In a vacuum lifting foot, this part hangs the suction pad from a guide and lets it rise. Depths are measured down from the guide's top end.

- Guide: 16 mm bore with a 0.5 mm chamfer at each end, 60 mm long, 22.2 mm outside. The part slides and turns in it, and its top rests on the guide's end.
- Spring round it from 60 to 117 mm, 17 mm inside.
- Aluminium hub from 117 mm: a 15.875 mm bore 10 mm deep, then a 90 degree cone into an M14 x 1.5 thread that ends at 150 mm.
- A lock nut 7 mm thick follows. A closed floor lies at 160 mm.
- Loads: 2,000 N pull, or 500 N sideways at 183 mm, with no lasting bend.
- Sheets turn the pad, which must not unscrew anything.
- It needs a grip for a common spanner.
- 1,500 a year, for oily workshops.

Sideways load decides the shank. At the guide's lower end the lever is 183 - 60 = 123 mm, so a 15.8 mm shank sees 500 × 123 / 387 = 159 MPa. Drawn C45 yields at about 410 MPa.

A separate nut on top could work loose as the pad turns, so head and shank are one piece. It is turned from 3/4 inch hexagon bar, whose own flats make a 7 mm high head for a 19 mm spanner.

The shank keeps its full diameter through the hub's 10 mm bore, which takes the bending there. It then seats on a 90 degree cone. Behind the cone a rounded relief, 11.7 mm across, leads into the thread; 2,000 N over 107.5 mm² is 19 MPa.

The thread ends at 159 mm, 2 mm past the lock nut and 1 mm short of the floor. A centre hole in that end takes the lathe's tailstock.

The part in FreeCAD (millimetres):

```python
"""Rod. Guide rod, in one piece with the hexagon that hangs the load on the sleeve; origin under that head."""

import FreeCAD as App
import Part
from FreeCAD import Vector
from math import cos, radians, sin, tan

SHOULDER_Z = 22
STEP_H = 3
HUB_H = 24
NECK_H = 17
PILOT_D, PILOT_H = 15.875, 10  # 5/8 inch bore round the rod's plain shank, which keeps bending off its thread
POCKET_H = 8
GUIDE_D = 16
ROD_PLAY = 0.2
HEAD_AF, HEAD_H = 19.05, 7  # 3/4 inch hexagon bar, for a 19 mm spanner
HEAD_ROOT = 0.4
END_D = 14
END_PITCH = 1.5
END_OUT = 2
CENTRE_D = 4
RELIEF_D, RELIEF_L, RELIEF_R, RELIEF_RAMP = 11.7, 5.2, 0.8, 30  # rounded relief after DIN 76, under a 90 degree cone that seats in the hub
NUT_H = 7
SPRING_L = 57
SLEEVE_L = 60
CROWN = 0.2  # a hexagon's round top lies this far inside its flats
DISC_TOP = SHOULDER_Z + STEP_H
NECK_TOP = HUB_H + NECK_H
NUT_Z = DISC_TOP + POCKET_H - NUT_H
SPRING_Z = DISC_TOP + NECK_TOP
SLEEVE_Z = SPRING_Z + SPRING_L
HEAD_Z = SLEEVE_Z + SLEEVE_L
ROD_D = GUIDE_D - ROD_PLAY
ROD_L = HEAD_Z - NUT_Z + END_OUT
SHANK_L = SLEEVE_L + SPRING_L + PILOT_H + (PILOT_D - ROD_D) / 2
RELIEF_TOP = SHANK_L + (ROD_D - RELIEF_D) / 2
RELIEF_END = SHANK_L + (ROD_D - END_D) / 2 + RELIEF_L
RAMP_L = (END_D - RELIEF_D) / 2 / tan(radians(RELIEF_RAMP))


def turned(*points):
    """The solid that a profile of (radius, z) points makes round the z axis."""
    profile = [Vector(r, 0, z) for r, z in points]
    face = Part.Face(Part.makePolygon(profile + profile[:1]))
    return face.revolve(Vector(0, 0, 0), Vector(0, 0, 1), 360)


def rims(part, z, d):
    """The part's circular edges of diameter d at height z."""
    circles = [e for e in part.Edges if isinstance(e.Curve, Part.Circle)]
    return [e for e in circles if abs(e.Curve.Radius - d / 2) < 1e-4 and abs(e.Curve.Center.z - z) < 1e-4]


def chamfered_hexagon(af, height):
    """A hexagon on z = 0 with its corners turned off at 30 degrees."""
    drop = af / 2 * tan(radians(30))
    radius = af / 2 / cos(radians(30))
    points = [Vector(radius * cos(radians(a)), radius * sin(radians(a)), 0) for a in range(0, 360, 60)]
    nut = Part.Face(Part.makePolygon(points + points[:1])).extrude(Vector(0, 0, height))
    return nut.cut(turned((af / 2 - CROWN, height), (af - CROWN, height - drop), (af, height)))


shank, relief, end = ROD_D / 2, RELIEF_D / 2, END_D / 2
end_chamfer = 0.75 * END_PITCH
rod = turned(
    (0, 0),
    (0, -ROD_L),
    (end - end_chamfer, -ROD_L),
    (end, end_chamfer - ROD_L),
    (end, -RELIEF_END),
    (relief, RAMP_L - RELIEF_END),
    (relief, -RELIEF_TOP),
    (shank, -SHANK_L),
    (shank, 0),
)
rod = rod.makeFillet(RELIEF_R, rims(rod, RAMP_L - RELIEF_END, RELIEF_D) + rims(rod, -RELIEF_TOP, RELIEF_D))
rod = rod.fuse(chamfered_hexagon(HEAD_AF, HEAD_H)).removeSplitter()
rod = rod.makeFillet(HEAD_ROOT, rims(rod, 0, ROD_D))
# centre hole
rod = rod.cut(Part.makeCone(CENTRE_D / 2, 0, CENTRE_D / 2 / tan(radians(30)), Vector(0, 0, -ROD_L)))

result = rod
Part.show(result)
```
